Needed: the fixed nut for a track-tensioning screw. It stands on a cross plate of S355, 19.05 mm thick with a 25 mm hole, and passes the screw's push into it. Measure forward from the plate's front face.

The screw is M20 × 2.5. In its middle position its tail is 5 mm in front of the face. It moves 32 mm forward from there as the track stretches, and 52 mm back when the track is changed, so the tail then comes out behind the plate. The thread must still hold fully at the forward end. The screw's hexagon comes back to 108 mm in front of the face.

Stay within 25 mm of the axis, as a roller turns below. The push is up to 12.6 kN. Outdoors, with mud. 400 a year.

At the forward end the screw's tail stands 37 mm in front of the plate, so a thread close to the plate would have lost it. The boss is therefore 68 mm long, with its thread in the front 30 mm. There the screw still fills about 29 mm of it. Drawn back, the hexagon stops 40 mm short.

Behind the thread the bore opens to 21 mm and runs right through, so the tail can pass out behind the plate.

It is turned from 34.925 mm S355 bar, which welds well to the plate and leaves over 7 mm of wall round the thread. A spigot of 24.8 mm, 15 mm long, centres it in the hole. The push goes through the shoulder, 12,600 / 467 = 27 MPa, so the weld only has to keep the boss in place and stop it turning. The thread's mouth is countersunk to start the screw.

The part in build123d (millimetres):

```python
"""Screw boss."""

import math
from build123d import *

SCREW_D = 20
BOSS_D, BOSS_L, BOSS_SPIGOT_D, BOSS_SPIGOT_L, BOSS_THREAD_L, BOSS_BORE = 34.925, 68, 24.8, 15, 30, 21


def tan(degrees):
    return math.tan(math.radians(degrees))


def section(*corners):
    """Half section of a round piece; a corner is (radius, z) or (radius, z, fillet)."""
    with BuildSketch(Plane.XZ) as sketch:
        Polygon(*[corner[:2] for corner in corners], align=None)
        for r, z, radius in [corner for corner in corners if len(corner) == 3]:
            fillet(sketch.vertices().sort_by_distance((r, z, 0))[0], radius)
    return sketch.sketch


BOSS_CORNERS = [(BOSS_D / 2 - 1, BOSS_L), (BOSS_D / 2, BOSS_L - 1), (BOSS_D / 2, 0), (BOSS_SPIGOT_D / 2, 0),
                (BOSS_SPIGOT_D / 2, 0.5 - BOSS_SPIGOT_L), (BOSS_SPIGOT_D / 2 - 0.5, -BOSS_SPIGOT_L)]

relief = BOSS_L - BOSS_THREAD_L
with BuildPart() as boss:
    revolve(section(*BOSS_CORNERS, (BOSS_BORE / 2, -BOSS_SPIGOT_L), (BOSS_BORE / 2, relief), (SCREW_D / 2, relief + (BOSS_BORE - SCREW_D) / 2 * tan(20)),
                    (SCREW_D / 2, BOSS_L - 0.5), (SCREW_D / 2 + 0.5, BOSS_L)), Axis.Z)

result = boss.part
```
